Closes the rear of a servo motor over its encoder and carries the encoder socket. Datum: the cover's open face and the motor axis, seen from behind the motor with the socket up.

- Inside: a 54 mm round board, leads out to 31 mm from the axis, and wires arching 18.5 mm deep.
- The bracket has a 68.6 mm pilot that enters 1.5 mm, and a 70.2 mm step that the open face rests on. A gasket fills the 1.0 mm gap outside it.
- M3 threads in the bracket, 8.5 mm deep, at (21.2, 35.7) mm and every 90° from there.
- Socket, 19.4 x 17 mm: seat 40 mm above the axis, centre 14.2 mm to the left and 12.2 mm from the open face. Its 15.2 x 4.8 mm spigot and seven wires go through the wall. Two M2 screws, 6.5 mm to each side and 5 mm along, on one diagonal, the left one nearer the open face.
- 10 mm bolt heads pass each corner at (31.8, 31.8) mm.
- At most 80 mm wide and 21.5 mm long, which keeps the motor within 155 mm. IP65, earthed through the step.
- 60,000 a year.

A shell with a socket pad, an opening in its side and conductive walls suits die-casting in A380 at this volume. One slide forms the side opening. Only the open face, the pad and the screw holes are machined.

The cover is 21.5 mm long with a 2.2 mm back, so the room is 19.3 mm deep, 0.8 mm more than the wires need. The round room is 69 mm across. On its own it would leave 5 mm of metal at the middle of each flat, so bays thin the wall there to 2.2 mm. The bay stops short under the socket pad: it would leave 2.7 mm of metal, and the M2 threads are 4.4 mm deep.

The screw ears are 12.3 mm high. An M3 x 20 screw then reaches 20 − 12.3 − 1.0 = 6.7 mm into the bracket. Behind the ears the corners are open for the heads. Cored holes keep the other corners from becoming thick lumps.

The model, in build123d:

```python
"""Encoder cover."""

import functools
import math
from build123d import *

FLANGE = 80
FRONT_L = 15
FRAME_L = 60
BAND_L = 9
REAR_L = 8.5
GASKET_GAP = 1
COVER_L, COVER_ACROSS, COVER_FLAT, COVER_EDGE = 21.5, 79, 49.4, 2
CHANNEL_R, COVER_CHANNEL_R = 9, 5.5
FRAME_Z = FRONT_L
BAND_Z = FRAME_Z + FRAME_L
REAR_Z = BAND_Z + BAND_L
COVER_Z = REAR_Z + REAR_L + GASKET_GAP
STOCK = 0.6  # on the cast faces that are machined
DRAFT = 1.2
CORE_DRAFT = 3
FOOT_R = 0.5
CORNER_X, CORNER_Y = 21.2, 35.7
COVER_EAR, COVER_POCKET_R, COVER_HOLE = 12.3, 3.5, 3.4
COVER_BORE, COVER_WALL, COVER_BAY_W, COVER_BACK_R = 69, 2.2, 29, 1.4
COVER_CORE_X, COVER_CORE_Y, COVER_CORE_D = 19.8, 34.6, 6
SIGNAL_X, SIGNAL_Z, PAD_Y, PAD_Z, PAD_X = -14.2, 105.7, 40, 96.3, -4
SIGNAL_SCREW_X = 6.5
SIGNAL_SCREW_Y = 5
SIGNAL_THREAD_L = 4.4
WINDOW_W = 15.6
WINDOW_L = 5.2
WINDOW_R = 1.5


def slope(degrees):
    return math.tan(math.radians(degrees))


def pinwheel(x, y):
    return [(x, y), (-y, x), (-x, -y), (y, -x)]


COVER_SCREWS = pinwheel(CORNER_X, CORNER_Y)
SIGNAL_SCREWS = [(-SIGNAL_SCREW_X, SIGNAL_SCREW_Y), (SIGNAL_SCREW_X, -SIGNAL_SCREW_Y)]
PAD_SCREWS = [(SIGNAL_X + x, SIGNAL_Z - COVER_Z - y) for x, y in SIGNAL_SCREWS]
BOTTOM = (Align.CENTER, Align.CENTER, Align.MIN)
TOP = (Align.CENTER, Align.CENTER, Align.MAX)


def level(z):
    return Plane.XY.offset(z)


def on_top(x, y, z):
    """The plane through that point that looks out of the socket side."""
    return Plane((x, y, z), x_dir=(1, 0, 0), z_dir=(0, 1, 0))


def shape(corners, plane=Plane.XY):
    """A face through corners; a third number rounds its corner."""
    with BuildSketch(plane) as face:
        turning = sum(a[0] * b[1] - a[1] * b[0] for a, b in zip(corners, [*corners[1:], corners[0]]))
        Polygon(*[c[:2] for c in (corners if turning > 0 else corners[::-1])], align=None)
        for radius in {c[2] for c in corners if len(c) > 2}:
            fillet([face.vertices().sort_by_distance((*c[:2], 0))[0] for c in corners if c[2:] == (radius,)], radius)
    return face.sketch


def half_section(*corners):
    """A face through (radius, z) corners, to revolve about Z."""
    return shape(corners, Plane.XZ)


def drafted(sketch, height, degrees):
    """A sketch drawn out along its normal, with sides that lean in by that angle."""
    base = Plane(sketch.faces()[0])
    with BuildPart() as prism:
        extrude(sketch, height)
        draft(prism.faces().filter_by(lambda side: abs(side.normal_at().dot(base.z_dir)) < 0.01), base, degrees)
    return prism.part


def quartered(corners):
    """Corners of one quarter, repeated round the axis."""
    return [(*pinwheel(*c[:2])[k], *c[2:]) for k in range(4) for c in corners]


def housing_corners(across, flat, edge, channel=CHANNEL_R):
    """The housing's outline: a square with a channel along each corner."""
    return quartered([(across / 2, flat / 2, edge), (flat / 2, flat / 2, channel), (flat / 2, across / 2, edge)])


def tapped_hole(d, pitch, length, drilled):
    """A blind thread from z = 0 down, with its deeper core hole and the drill's point."""
    core = (d - pitch) / 2
    return revolve(half_section((0, 0), (d / 2, 0), (d / 2, -length), (core, -length), (core, -drilled), (0, -drilled - core * slope(20))),
        Axis.Z, mode=Mode.PRIVATE)


def core_pin(d, depth):
    """A cored hole from z = 0 down."""
    return revolve(half_section((0, 0), (d / 2, 0), (d / 2 - depth * slope(CORE_DRAFT), -depth, FOOT_R + 0.1), (0, -depth)),
        Axis.Z, mode=Mode.PRIVATE)


def cover_opening(grow=0.0, z=0.0):
    """The mouth of the cover: a round room with a bay in each flat."""
    reach, half = COVER_ACROSS / 2 - COVER_WALL + grow, COVER_BAY_W / 2 + grow
    with BuildSketch(level(z)) as mouth:
        Circle(COVER_BORE / 2 + grow)
        Rectangle(2 * reach, 2 * half)
        Rectangle(2 * half, reach, align=(Align.CENTER, Align.MAX))
        with Locations((-2, 0)):
            Rectangle(half + 2, reach, align=(Align.MIN, Align.MIN))
        fillet(mouth.vertices().filter_by(lambda v: math.hypot(v.X, v.Y) > COVER_BORE / 2 + 1), 2)
    return mouth.sketch


def cover_room():
    depth = COVER_L - COVER_WALL
    with BuildPart() as room:
        extrude(cover_opening(STOCK * slope(2.2), -STOCK), depth + STOCK, taper=2.2)
        fillet(room.faces().sort_by(Axis.Z)[-1].edges(), 1)
    return room.part


def cover_window():
    """The way of the harness through the cover's wall."""
    with BuildPart() as window:
        with BuildSketch(-on_top(SIGNAL_X, PAD_Y + STOCK, SIGNAL_Z - COVER_Z)):
            RectangleRounded(WINDOW_W + 0.1, WINDOW_L + 0.1, WINDOW_R)
        extrude(amount=18, taper=2.4)
    return window.part


@functools.cache
def cover_body():
    across, flat = (size / 2 + STOCK * slope(DRAFT) for size in (COVER_ACROSS, COVER_FLAT))
    notch_x, notch_y = CORNER_X - COVER_POCKET_R + 0.3, CORNER_Y - COVER_POCKET_R + 0.3
    top, side, pad_top = COVER_ACROSS / 2, -flat, PAD_Y + 0.3 + COVER_L * slope(DRAFT)
    with BuildPart() as body:
        # behind each screw's ear the corner is left open for its head
        add(drafted(shape(quartered([
            (across, flat, COVER_EDGE), (flat, flat, COVER_CHANNEL_R), (flat, notch_y, COVER_EDGE), (notch_x, notch_y, COVER_POCKET_R),
            (notch_x, across, COVER_EDGE)]), level(-STOCK)), COVER_L + STOCK, DRAFT))
        fillet(body.faces().sort_by(Axis.Z)[-1].edges(), COVER_BACK_R)
        add(drafted(shape(housing_corners(2 * across, 2 * flat, COVER_EDGE, COVER_CHANNEL_R), level(-STOCK)), COVER_EAR + STOCK, DRAFT))
        # the pad of the encoder socket rises by a ramp in front and at its side
        with BuildPart(mode=Mode.PRIVATE) as pad:
            extrude(shape([(side, top - 4), (PAD_X + 4, top - 4), (PAD_X + 0.5, top - 0.5), (PAD_X - (pad_top - top), pad_top),
                (side, pad_top)], level(-STOCK)), COVER_L + STOCK, taper=DRAFT)
            start = PAD_Z - COVER_Z
            extrude(shape([(top - 5, -2), (top - 5, start - 6), (top + 3, start + 3 * 0.8), (top + 3, -2)], Plane.YZ), FLANGE,
                both=True, mode=Mode.SUBTRACT)
        add(pad.part)
    return body.part


@functools.cache
def cover_casting():
    with BuildPart() as casting:
        add(cover_body())
        add(cover_room(), mode=Mode.SUBTRACT)
        add(cover_window(), mode=Mode.SUBTRACT)
        add(cover_pins(), mode=Mode.SUBTRACT)
    return casting.part


def cover_pins():
    """Cored holes in the corners: leads for the screws, and four that keep the wall even, the one under the pad short."""
    idle = pinwheel(-COVER_CORE_X, COVER_CORE_Y)
    with BuildPart() as pins:
        for places, d, depth in ((COVER_SCREWS, 3.2, 9), (idle[1:], COVER_CORE_D, 18), (idle[:1], COVER_CORE_D, 5.5)):
            with Locations(*[Pos(x, y, -STOCK) * Rot(180, 0, 0) for x, y in places]):
                add(core_pin(d, depth))
    return pins.part


with BuildPart() as cover:
    add(cover_casting())
    Box(2 * FLANGE, 2 * FLANGE, 2, align=TOP, mode=Mode.SUBTRACT)
    with Locations(on_top(0, PAD_Y, COVER_L / 2)):
        Box(FLANGE, FLANGE, 3, align=BOTTOM, mode=Mode.SUBTRACT)
    with Locations(*COVER_SCREWS):
        Hole(COVER_HOLE / 2)
    with Locations(*[on_top(x, PAD_Y, z) for x, z in PAD_SCREWS]):
        add(tapped_hole(2, 0.4, SIGNAL_THREAD_L, SIGNAL_THREAD_L + 1), mode=Mode.SUBTRACT)

result = cover.part
```
